Each side of a warehouse robot has a suspension rocker that swings on a 20 mm pin. Please design the bracket that holds the pin on the chassis.

The pin's axis is horizontal, 37 mm above the chassis plate. On it turns a 36 mm tube, 136 mm long, with a 1.5 mm bush flange at each end. Side play should be 0.4 mm. Two plates welded on the tube reach down to 9 mm above the chassis. They swing 3° each way, and up to 5° on the hard stops.

The chassis is 25 mm aluminium, open from underneath. A battery hangs 67 mm above it, and a sheet leg stands 23 mm behind the pin's axis.

The chassis hangs on the pin, so allow 5 kN upward on the bracket, and 0.9 kN fore and aft. The pin must not turn. 800 a year, indoors.

Side play of 0.4 mm means that both cheeks must keep their distance, so I make the bracket in one piece instead of two loose ears. It is milled from aluminium 6061-T6, and the two pin holes are reamed in line.

The slot is 136 + 3 + 0.4 = 139.4 mm wide. In a 180 mm long body that leaves cheeks of 20.3 mm. Half of 5 kN on 20 × 20.3 mm is only 6 MPa. The floor that ties the cheeks is 6 mm thick, 3 mm under the rocker's plates when level and still over 1 mm at full swing.

The body is 40 mm deep and 56 mm high, inside the room left by the sheet leg and the battery. Four M8 threads, 21 mm deep, take the pull through screws from below and end 6 mm under the pin hole. An M5 thread from the top of one cheek takes a set screw that stops the pin.

The model, in CadQuery:

```python
"""Hinge clevis."""

import cadquery as cq


def corners(x, y, centre=(0, 0)):
    return [(centre[0] + i * x, centre[1] + j * y) for j in SIDES for i in SIDES]


SIDES = (-1, 1)
LEAD_IN = 0.5
BASE_Z = 55
HINGE_Z = 92
HINGE_D = 20
BUSH_FLANGE_T = 1.5
SIDE_PLAY = 0.4
CROSS_L = 136
CLEVIS_W, CLEVIS_L, CLEVIS_H, CLEVIS_FLOOR, CLEVIS_CHEEK, CLEVIS_TAP = 180, 40, 56, 6, 80, 21
CLEVIS_HOLES = corners(CLEVIS_CHEEK, 11)
CLEVIS_SLOT = CROSS_L + 2 * BUSH_FLANGE_T + SIDE_PLAY  # the tube is turned to length, so no rolled thickness lies in this stack


def holes(d, z0, z1, points=((0, 0),), plane="XY"):
    return cq.Workplane(plane).workplane(offset=z0).pushPoints(points).circle(d / 2).extrude(z1 - z0)


half = [(CLEVIS_W / 2, 0), (CLEVIS_W / 2, CLEVIS_H), (CLEVIS_SLOT / 2, CLEVIS_H), (CLEVIS_SLOT / 2, CLEVIS_FLOOR)]
clevis = (
    cq.Workplane("XZ")
    .polyline(half + [(-x, z) for x, z in half[::-1]])
    .close()
    .extrude(CLEVIS_L / 2, both=True)
    .cut(holes(HINGE_D, -CLEVIS_W / 2, CLEVIS_W / 2, [(0, HINGE_Z - BASE_Z)], "YZ"))
    .faces("<X or >X")
    .edges("%CIRCLE")
    .chamfer(LEAD_IN)
    .cut(holes(8, 0, CLEVIS_TAP, CLEVIS_HOLES))
    .cut(holes(5, HINGE_Z - BASE_Z, CLEVIS_H, [(CLEVIS_CHEEK, 0)]))
)

result = clevis
```
